Air at 0.101 MPa presses on the 3 mm walls of an evacuated oven chamber, which may be at 260 °C. We need a stiffener for the outside of its roof, floor and back: seven an oven, 10,500 a year.

Zero is the chamber's centre for x and z, and the cabinet's front face for y.

- Roof and floor, outer faces at z ±181: two on each, running across, centred on y 108 and 240. The walls start to curve at x ±169.5. Flat plates, 24 high, lie against both sides of each end and join it to stiffeners on the side walls.
- Back, outer face at y 363: three upright, at x 0 and ±105. The chamber is 419 wide, 356 high inside.

Heater bands occupy y 9 to 85, 136 to 212 and 267 to 343 on roof and floor. Soft insulation begins 25 mm below the floor.

One stiffener serves all seven places. It is a U of 3 mm stainless steel 304, laser cut and bent, 32 wide, 25 high and 356 long, with its open side welded to the wall.

- **Shape.** The U puts metal 25 mm away from the wall, where it resists bending best, and has flat sides for the joining plates.
- **Height.** 25 mm just reaches the insulation.
- **Strength.** The rear one on the roof carries 0.101 x 126 = 12.7 N/mm. With free ends it bends with 12.7 x 419² / 8 = 279,000 N·mm. Together with its strip of wall it has a section modulus of about 2,650 mm³, so it sees 105 MPa. The least yield at 260 °C is near 116 MPa, which leaves only a tenth in hand.
- **Width.** Two welded edges 32 mm apart also shorten the wall's free span: on the back, 105 - 32 = 73 mm is left between them. On the roof, heaters clear the ribs by at least 7 mm.

CAD program (build123d, mm):

```python
"""Long rib, drawn about its own middle: it lies along x, with its open side on z = 0."""

from build123d import *

CHAMBER_H = 356
WALL = 3
WALL_BEND = 4
RIB_W = 32
RIB_H = 25
LONG_RIB = CHAMBER_H


def folded(plane, outside, t, start, end, bend=None):
    """Sheet bent square, lying to the left of a line of corners, from start to end off the plane."""
    outside = [Vector(corner) for corner in outside]
    inward = [Vector(0, 0, t).cross((b - a).normalized()) for a, b in zip(outside, outside[1:])]
    inside = [corner + a + b for corner, a, b in zip(outside, [Vector(), *inward], [*inward, Vector()])]
    with BuildPart() as sheet:
        with BuildSketch(plane.offset(start)) as section:
            Polygon(*outside, *inside[::-1], align=None)
            for a, b, *corners in zip(inward, inward[1:], inside[1:], outside[1:]):
                for corner, radius in zip(corners if a.cross(b).Z > 0 else corners[::-1], (bend or t, (bend or t) + t)):
                    fillet(section.vertices().filter_by(lambda v: Vector(v) == corner), radius)
        extrude(amount=end - start, dir=plane.z_dir)
    return sheet.part


length = LONG_RIB

x = RIB_W / 2

result = folded(Plane.YZ, [(x, 0), (x, RIB_H), (-x, RIB_H), (-x, 0)], WALL, -length / 2, length / 2, WALL_BEND)
```
